To move a robot's sliding door, a toothed belt must be tied to a rail carriage on each side, with the same part used left and right. The carriage has four M3 threads on a 20 mm square; on it lies a 1.5 mm steel arm, and this part sits on the arm's outer face. The belt, T5 and 10 mm wide, runs parallel to the rail with its pitch line 30.1 mm to one side of the square's middle, its teeth facing away from the carriage, and its width lying from 0.5 to 10.5 mm inward of that face. This part must bear a pull of 94 N, a fixed upright leaves 6.5 mm outward for part and screw heads, and 6,000 are made a year.

The belt is endless and already under tension when the door goes on, so the clamp has to slip over its edge from outside. Two jaws stand up from a plate and do that.

Fine teeth, jaws and screw holes in one small piece, 6,000 times a year, suit zinc die casting. Everything rises from one parting face, with draft, so the tool needs no slides.

The plate is 3.5 mm thick, which with a low screw head stays inside the 6.5 mm. An arm carries the jaws out to the belt. They reach 10.5 mm inward and so grip its full width. The outer jaw has four teeth at 5 mm pitch that share the 94 N, about 24 N each; the plain one backs the belt.

The pull acts 30 mm off the screws' middle: 2.8 N m, or 50 N a screw, besides the pull's own 24 N. The shape is symmetrical along the belt, so turning it over end for end serves the other side.

The model, in build123d:

```python
"""Lower belt clamp. The origin is the middle of the four screws, on the plate's outer face; the steel arm's outer face is z = -3.5.
The jaws point inward, to -z, and the belt runs along y."""

import math
from build123d import *

DEEP_DRAFT = 0.55
CARRIER_T = 1.5
CARRIER_Y = {"Upper": 192.5, "Lower": 181}
CARRIAGE_H = 13
CARRIAGE_HOLES = 20
BELT_BACK = 46
BELT_PITCH = 5
BELT_W = 10
BELT_Y = 177
PULLEY_TEETH = 20
PULLEY_R = PULLEY_TEETH * BELT_PITCH / (2 * math.pi)
CLAMP_T = 3.5
CLAMP_Y = CARRIER_Y["Lower"] + CARRIER_T + CLAMP_T  # back of the belt clamps
FRAME_Y = 165
FRAME_T = 3
FRAME_OUT = FRAME_Y + FRAME_T
CLEAR = {3: 3.4, 4: 4.5, 5: 5.5, 6: 6.6}  # clearance holes, ISO 273
SIDES = (1, -1)
CUT = Mode.SUBTRACT


def slope(degrees):
    return math.tan(math.radians(degrees))


def level(z):
    return Plane.XY.offset(z)


def corners(size, at=(0, 0)):
    return [(at[0] + a * size[0] / 2, at[1] + b * size[1] / 2) for a in SIDES for b in SIDES]


def cones(d0, d1, z0, z1, points=((0, 0),), mode=Mode.ADD):
    with Locations(*[(x, y, (z0 + z1) / 2) for x, y in points]):
        Cone(d0 / 2, d1 / 2, z1 - z0, mode=mode)


def drafted(plane, size, radius, depth, draft, at=(0, 0)):
    """A rounded block that narrows away from its plane."""
    with BuildPart() as part:
        with BuildSketch(plane):
            with Locations(at):
                RectangleRounded(*size, radius)
        with BuildSketch(plane.offset(depth)):
            less = abs(depth) * slope(draft)
            with Locations(at):
                RectangleRounded(size[0] - 2 * less, size[1] - 2 * less, radius - less)
        loft(ruled=True)
    return part.part


door = "Lower"

line, deep = PULLEY_R - BELT_BACK, CLAMP_Y - CLAMP_T - BELT_Y + BELT_W / 2
screws = corners((CARRIAGE_HOLES, CARRIAGE_HOLES))
with BuildPart() as part:
    add(drafted(Plane.XY, (28, 29), 3, -CLAMP_T, 2, (-0.2, 0)))
    add(drafted(Plane.XY, (4.5 - line, 23), 1.5, -CLAMP_T, 2, ((line - 4.5) / 2, 0)))
    add(drafted(level(-CLAMP_T), (2.8, 21), 0.8, -deep, DEEP_DRAFT, (line + 1.9, 0)))
    add(drafted(level(-CLAMP_T), (2.4, 21), 0.8, -deep, DEEP_DRAFT, (line - 3, 0)))
    for k in (-1.5, -0.5, 0.5, 1.5):
        add(drafted(level(-CLAMP_T), (2.6, 2.2), 0.6, -deep, DEEP_DRAFT, (line - 2.1, k * BELT_PITCH)))
    seat, top = -CLAMP_T, 0
    if door == "Upper":  # not this part: the upper door's clamp has bosses that lift its steel arm over the lower door's
        seat, top = FRAME_OUT + CARRIAGE_H - CLAMP_Y, CARRIER_Y[door] - CLAMP_Y
        cones(6.6, 6.8, seat, -CLAMP_T, screws)
        cones(7, 6.5, 0, top, screws)
    cones(CLEAR[3] + 0.4, CLEAR[3], seat, top, screws, CUT)

result = part.part
```
